This part connects a prosthetic foot to the leg's standard four-screw receiver and carries the whole walker, up to 113 kg.

1. Receiver side: a head 16.5 mm across its top and 12 mm high, with four flanks leaning in 15° towards the base, on a dome of 25 mm radius.
2. Foot side: a flat aluminium seat, 46.5 mm wide, with a centring bore 16 mm in diameter and 3 mm deep.
3. Two 4 mm dowels stand 3 mm out of the seat, 7.5 mm behind the axis and 14.5 mm to each side. They set the flanks square to the foot.
4. An M10 bolt comes up on the axis and ends 18.5 mm above the seat. It pulls with 22.5 kN, and up to 33 kN at ultimate load.
5. Toe load: 2,500 N at proof and 4,880 N at ultimate, 144 mm ahead of the axis. Local yielding is allowed only at ultimate.
6. At most 100 g, resistant to sweat, at low cost; 2,000 a year.

The receiver fixes the outside of the neck and the bolt fixes its bore, so only 1.2 mm of wall is left at the thinnest place. The material has to make up for that. Stainless 420, hardened to 33 HRC, yields at 800 MPa; I estimate 530 at proof and local yielding at 4,880 N, to be tested. Titanium would save about 40 g, but at 90 g the steel part is inside the limit and its bar is much cheaper.

The dome is 42 mm across, nearly as wide as the seat allows. A wide base lowers the bolt's pull when the toe is loaded. Fillets of 3 and 4 mm ease the neck into the dome.

Most of the shape is round, so it is turned, drilled and tapped in one chucking. The flanks are then milled on an index block located by the dowel holes, which ties them to the foot's direction. Those holes are 4.1 mm wide, so the 15.9 mm pilot does the centring. After hardening, seat and pilot are ground.

CAD program (CadQuery, mm):

```python
"""Pyramid."""

from math import cos, radians, sin, sqrt, tan
import cadquery as cq

BOLT_D = 10
DOWEL_X, DOWEL_Y = -7.5, 14.5
DOWEL_PROUD = 3             # above the seat
DOWEL_FREE = 4.1
DOWEL_ROOM = 0.5            # above the dowel's upper end
DOWEL_ROW = [(DOWEL_X, DOWEL_Y), (DOWEL_X, -DOWEL_Y)]
EDGE_BREAK = 0.3
PILOT_D, PILOT_H, PILOT_PLAY = 16, 2.5, 0.1     # centres the pyramid in the seat's bore
DOME_D, DOME_R, RIM_H, DOME_H = 42, 25, 2, 10
PYRAMID_AF, PYRAMID_H, FLANK_ANGLE, FLANK_LAND, FLANK_FILLET = 16.5, 12, 15, 0.8, 3
HEAD_D, HEAD_CHAMFER, NECK_ANGLE, NECK_FILLET = 21.2, 0.6, 20, 4
DOME_CENTRE = RIM_H - sqrt(DOME_R**2 - (DOME_D / 2)**2)
DOME_TOP_R = sqrt(DOME_R**2 - (DOME_H - DOME_CENTRE)**2)


def neck_profile():
    """The turned half section of the pyramid, before its flanks are milled; the dome's base is z = 0."""
    top, head = DOME_H + PYRAMID_H, HEAD_D / 2
    root = head - (PYRAMID_H - FLANK_LAND) * tan(radians(NECK_ANGLE))
    pilot = (PILOT_D - PILOT_PLAY) / 2
    neck = radians(NECK_ANGLE)
    reach = NECK_FILLET / tan(radians(90 - NECK_ANGLE) / 2)     # from the root's corner to the fillet's ends
    middle = (RIM_H + DOME_H) / 2
    return (
        cq.Workplane("XZ")
        .moveTo(DOME_TOP_R, DOME_H)
        .lineTo(root + reach, DOME_H)
        .tangentArcPoint((root + reach * sin(neck), DOME_H + reach * cos(neck)), relative=False)
        .polyline([(head, top - FLANK_LAND), (head - HEAD_CHAMFER, top), (0, top),
                   (0, -PILOT_H), (pilot - EDGE_BREAK, -PILOT_H), (pilot, EDGE_BREAK - PILOT_H), (pilot, 0),
                   (DOME_D / 2, 0), (DOME_D / 2, RIM_H)], includeCurrent=True)
        .threePointArc((sqrt(DOME_R**2 - (middle - DOME_CENTRE)**2), middle), (DOME_TOP_R, DOME_H))
        .close()
    )


def flank_room():
    """What is milled away beside one flank."""
    top, half = DOME_H + PYRAMID_H, PYRAMID_AF / 2
    root = half - (PYRAMID_H - FLANK_LAND) * tan(radians(FLANK_ANGLE))
    return (
        cq.Workplane("XZ", origin=(0, DOME_D / 2, 0))
        .polyline([(root, DOME_H), (DOME_D, DOME_H), (DOME_D, top), (half - EDGE_BREAK, top), (half, top - EDGE_BREAK),
                   (half, top - FLANK_LAND)])
        .close()
        .extrude(DOME_D)
        .edges("<X")
        .fillet(FLANK_FILLET)
    )


pyramid = neck_profile().revolve(360, (0, 0, 0), (0, 1, 0))
for quarter in range(4):
    pyramid = pyramid.cut(flank_room().rotate((0, 0, 0), (0, 0, 1), 90 * quarter))

result = (
    pyramid
    .copyWorkplane(cq.Workplane("XY", origin=(0, 0, DOME_H + PYRAMID_H)))
    .hole(BOLT_D)
    .copyWorkplane(cq.Workplane("XY").transformed(rotate=(180, 0, 0)))
    .pushPoints(DOWEL_ROW)
    .cskHole(DOWEL_FREE, DOWEL_FREE + 2 * EDGE_BREAK, 90, DOWEL_PROUD + DOWEL_ROOM)
)
```
